A shaft is wanted between a bevel gear and the reducer that turns a robot's tool flange. The reducer is bolted in last, from the front, and its shaft must find ours blind.

Measure along the axis from the point where the two bevel gears' axes meet. The other gear's 8 mm shaft comes in at right angles and ends 9 mm short of that point. The gear has an 8 mm bore and ends at 21 mm, followed by a 0.5 mm shim; its 3 × 3 × 8 mm key is centred at 16 mm. A 628 bearing (8 × 24 × 8 mm, inner ring 13.6 mm outside) sits from 21.5 to 29.5 mm, with a spring against its outer ring. From 31.1 mm a fixed sleeve of 19.4 mm bore surrounds the shaft. The reducer's face is at 54 mm. Its 8 mm shaft reaches back to 40.5 mm, with a 3 mm key from 42.65 to 50.65 mm.

Peak torque 1.3 N m, up to 5,000 rpm, gear thrust 40 N. 600 a year.

A blind joint should slide together, so the front end is a socket: bored 8 mm and 15 mm deep, with a 3 mm slot open to the front for the reducer's key. The slot runs 1.65 mm past the key and the bore 2.5 mm past the reducer's shaft, so nothing touches endwise and the reducer seats on its own flange. It also steadies this end, and one bearing is enough.

The socket is 18 mm outside. That leaves a 5 mm wall round the bore and 0.7 mm of air to the sleeve. It ends at 53 mm, 1 mm short of the reducer.

A 12 mm collar, 2 mm long, locates the bearing's inner ring and holds the wider socket away from the spring. The bearing's seat is 8.01 mm, a light press; behind it the shaft is 8 mm for shim and gear, and starts at 9 mm, clear of the other shaft.

It is turned and bored from C45 bar, then keyseat and slot are milled, and it is blackened.

CAD program (CadQuery, mm):

```python
"""Bevel shaft."""

import cadquery as cq

PRESS = 0.02  # of a bearing's ring on its seat, across the diameter; a small bearing, like this one's inner ring on the shaft, takes half
WRIST_RING = (48, 60, 40.5)
WAVE_COVER = (48, 6)
BEVEL_BEARING = (8, 24, 8)
MITRE_L = 21
MITRE_SHIM = (8, 11, 0.5)  # a pack behind each mitre, peeled to give 0.05 to 0.1 of backlash
MITRE_SEAT = MITRE_L + MITRE_SHIM[2]
SHAFT_R = 4
SHAFT_KEY = (3, 8)
KEY_R = (2.2, 5.2)
TWIST_UNIT_X = WRIST_RING[1] - WAVE_COVER[1]

MITRE_SCREW = 16
BEVEL_COLLAR = MITRE_SEAT + BEVEL_BEARING[2]
SEAT_R = SHAFT_R + PRESS / 4
END = TWIST_UNIT_X - 1
CHAMFER = 0.3
BEVEL_SHAFT = [
    (0, 9),
    (SHAFT_R - CHAMFER, 9),
    (SHAFT_R, 9 + CHAMFER),
    (SHAFT_R, MITRE_SEAT),
    (SEAT_R, MITRE_SEAT + 1),
    (SEAT_R, BEVEL_COLLAR),
    (6 - CHAMFER, BEVEL_COLLAR),
    (6, BEVEL_COLLAR + CHAMFER),
    (6, BEVEL_COLLAR + 2),
    (9 - CHAMFER, BEVEL_COLLAR + 2),
    (9, BEVEL_COLLAR + 2 + CHAMFER),
    (9, END - CHAMFER),
    (9 - CHAMFER, END),
    (SHAFT_R + CHAMFER, END),
    (SHAFT_R, END - CHAMFER),
    (SHAFT_R, TWIST_UNIT_X - 16),
    (0, TWIST_UNIT_X - 16),
]
COUPLING_SLOT = (TWIST_UNIT_X - 5, 16)  # middle, length


def key_slot(middle, length, top):
    """A round-ended slot along the shaft, from the key's floor out to x = top."""
    return (
        cq.Workplane("YZ", origin=(KEY_R[0], 0, middle))
        .slot2D(length, SHAFT_KEY[0], 90)
        .extrude(top - KEY_R[0])
    )


# the twist reducer's keyed shaft slides into its slotted socket
shaft = (
    cq.Workplane("XZ")
    .polyline(BEVEL_SHAFT)
    .close()
    .revolve(360, (0, 0, 0), (0, 1, 0))
    .cut(key_slot(MITRE_SCREW, SHAFT_KEY[1], SHAFT_R + 1))
    .cut(key_slot(*COUPLING_SLOT, 10))
)

result = shaft
```
